- Turns the air of a robot's blower from sideways to upward for parking, and to forward for work. It is set by hand.
- Datum: the swivel axis, which is horizontal, and the inner end of the blower's socket.
- Socket: in two halves that close round the part. Its outer end is slit, and a band clamp tightens it on the part to hold the set angle. Bore 84.3 mm, 21.7 long; at its inner end a groove 88.6 across and 4.3 wide, with a 115 degree track for a lug, 96.6 across.
- Swing: 100 degrees forward from upright. A stop on the blower, 76 mm above the axis and reaching 7 mm outboard, blocks it from going further back; the stop's front face lies in the vertical plane of the axis.
- Mouth: its axis 101 mm outboard, its rim 124 above the swivel axis. A 102 mm hose fits over it.
- Air: 0.2 m³/s. Fingers must not get in.
- It stands in the rain; 20 a year.

A bent duct with a flange, a lug and a grille would need a costly mould. At 20 a year I have it sintered in PA12, as one piece.

The tail is 83.7 mm across and ends in an 88 mm flange. The socket's halves shut this in, so the elbow can turn but not pull out, and the band clamp holds its angle. Sintering holds the tail and the socket to about 0.3 mm each. An 84 mm tail would have only 0.3 mm of play in the bore and could bind, so this one has 84.3 - 83.7 = 0.6 mm, as much as the flange has in its groove. To grip it, the band clamp draws the socket's slit end in by 0.3 mm a side. A 15 degree lug on the flange runs in the 115 degree track, which leaves exactly 100 degrees of swing. When parked, a stay on the elbow rests on the blower's stop.

The quarter bend has a 79 mm radius and a 3 mm wall. Its 90 mm bore gives 0.2 / 0.00636 = 31 m/s. The jet pushes back with about 1.2 x 0.2 x 31 = 7.5 N, which is little for the tail.

The mouth is a collar 102 mm across and 35 long for the hose. Inside it, slats leave gaps of 8.9 mm, and of up to 10 mm between the outer slats and the wall, which stop a 12 mm test finger. As the parked mouth catches rain, a 4 mm hole drains the bend's lowest point.

The part in CadQuery (millimetres):

```python
"""Elbow. A flanged tail that swivels in the volute, a quarter bend and a collar. It is parked mouth up with its stay on the volute, and turned forward for work.

The origin is the middle of the volute, the blower's spiral casing; x points to the robot's right, y up and z forward.
So REAR points up here, FRONT down and DOWN to the rear. The swivel axis lies along x at y = -162, z = 0, and the socket's inner end at x = -112.
"""

import math
import cadquery as cq

FAN = (12, 150, 700)  # where this program's origin lies in the robot; MOUTH_Z is a height in the robot too
SCROLL_R = 103
SCROLL_STEP = 10
VOLUTE_WALL = 3
NECK_D = 84
NECK_R = 54
NECK_BEND = (-112, -108)
SPIGOT = 22
ELBOW_D, ELBOW_R, COLLAR_D, COLLAR_H, MOUTH_Z = 96, 79, 102, 35, 662
SWIVEL_PLAY = 0.3
SWIVEL_FLANGE = (88, 4)
SWIVEL_LUG = (96, 15)


def polar(radius, angle, centre=(0, 0)):
    return centre[0] + radius * math.cos(math.radians(angle)), centre[1] + radius * math.sin(math.radians(angle))


def wrap(circles):
    """The outline of a band laid round circles (x, y, radius), which are listed anticlockwise."""
    pairs = list(zip(circles, circles[1:] + circles[:1]))
    ways = [math.degrees(math.atan2(b[1] - a[1], b[0] - a[0]) - math.acos((a[2] - b[2]) / math.dist(a[:2], b[:2]))) for a, b in pairs]
    outline = cq.Workplane("XY").moveTo(*polar(circles[0][2], ways[-1], circles[0]))
    for k, (here, there) in enumerate(pairs):
        middle = ways[k - 1] + (ways[k] - ways[k - 1]) % 360 / 2
        outline = outline.threePointArc(polar(here[2], middle, here), polar(here[2], ways[k], here))
        outline = outline.lineTo(*polar(there[2], ways[k], there))
    return outline.close()


def rod(plane, d, z0, z1):
    return cq.Workplane(plane).workplane(offset=z0).circle(d / 2).extrude(z1 - z0)


LEFT = (-1, 0, 0)
REAR = (0, 1, 0)
FRONT = (0, -1, 0)

THROAT_X = -SCROLL_STEP / 2 - SCROLL_R
SPIGOT_AXIS = cq.Plane((NECK_BEND[0], NECK_BEND[1] - NECK_R, 0), FRONT, LEFT)
STAY_TIP = (THROAT_X - 5, -86)


def lug_sweep(d, angle, z0, z1):
    """A sector round the elbow's swivel, from the top towards the front."""
    return (
        cq.Workplane("XY", origin=(NECK_BEND[0], NECK_BEND[1] - NECK_R, 0))
        .polyline([(-z0, NECK_D / 2 - 1), (-z0, d / 2), (-z1, d / 2), (-z1, NECK_D / 2 - 1)])
        .close()
        .revolve(angle, (0, 0), (1, 0))
    )


ELBOW_BEND = (NECK_BEND[0] - SPIGOT, NECK_BEND[1] - NECK_R + ELBOW_R)
MOUTH = (ELBOW_BEND[0] - ELBOW_R, MOUTH_Z - FAN[2])

start = cq.Plane((ELBOW_BEND[0], NECK_BEND[1] - NECK_R, 0), FRONT, LEFT)
mouth = cq.Plane((*MOUTH, 0), LEFT, REAR)
straight = ELBOW_BEND[1] - MOUTH[1]


def quarter_bend(d):
    return cq.Workplane(start).circle(d / 2).revolve(90, (-ELBOW_R, 0), (-ELBOW_R, -1))


collar = rod(mouth, COLLAR_D, -COLLAR_H, 0).edges("%CIRCLE").chamfer(1.5)
stay = wrap([(MOUTH[0] + 44, STAY_TIP[1] - 8, 7), (*STAY_TIP, 4.6)]).extrude(10)
elbow = (
    quarter_bend(ELBOW_D)
    .union(rod(mouth, ELBOW_D, straight, -COLLAR_H))
    .union(collar)
    .union(stay)
    .cut(quarter_bend(ELBOW_D - 2 * VOLUTE_WALL))
    .cut(rod(mouth, ELBOW_D - 2 * VOLUTE_WALL, straight, 0))
    .cut(rod(mouth, COLLAR_D - 2 * VOLUTE_WALL - 1, 5 - COLLAR_H, 0))
)

# finger guard
guard = (
    cq.Workplane(mouth)
    .workplane(offset=7 - COLLAR_H)
    .rarray(10.5, 1, 8, 1)
    .rect(1.6, COLLAR_D)
    .extrude(6)
    .intersect(rod(mouth, COLLAR_D - 4, 7 - COLLAR_H, 13 - COLLAR_H))
)

elbow = (
    elbow.union(guard)
    .union(rod(SPIGOT_AXIS, ELBOW_D - VOLUTE_WALL, SPIGOT, SPIGOT + VOLUTE_WALL))
    .union(rod(SPIGOT_AXIS, NECK_D - SWIVEL_PLAY, SWIVEL_PLAY, SPIGOT))  # 0.6 of play in the bore, as both are sintered
    .union(rod(SPIGOT_AXIS, SWIVEL_FLANGE[0], SWIVEL_PLAY, SWIVEL_FLANGE[1]))
    .cut(rod(SPIGOT_AXIS, NECK_D - 2 * VOLUTE_WALL, 0, SPIGOT + VOLUTE_WALL))
    .union(lug_sweep(*SWIVEL_LUG, SWIVEL_PLAY, SWIVEL_FLANGE[1]))
)

# drain
drain = cq.Plane((ELBOW_BEND[0] - 6, NECK_BEND[1] - NECK_R, 0), LEFT, FRONT)
elbow = elbow.cut(rod(drain, 4, 30, ELBOW_D))

result = elbow
```
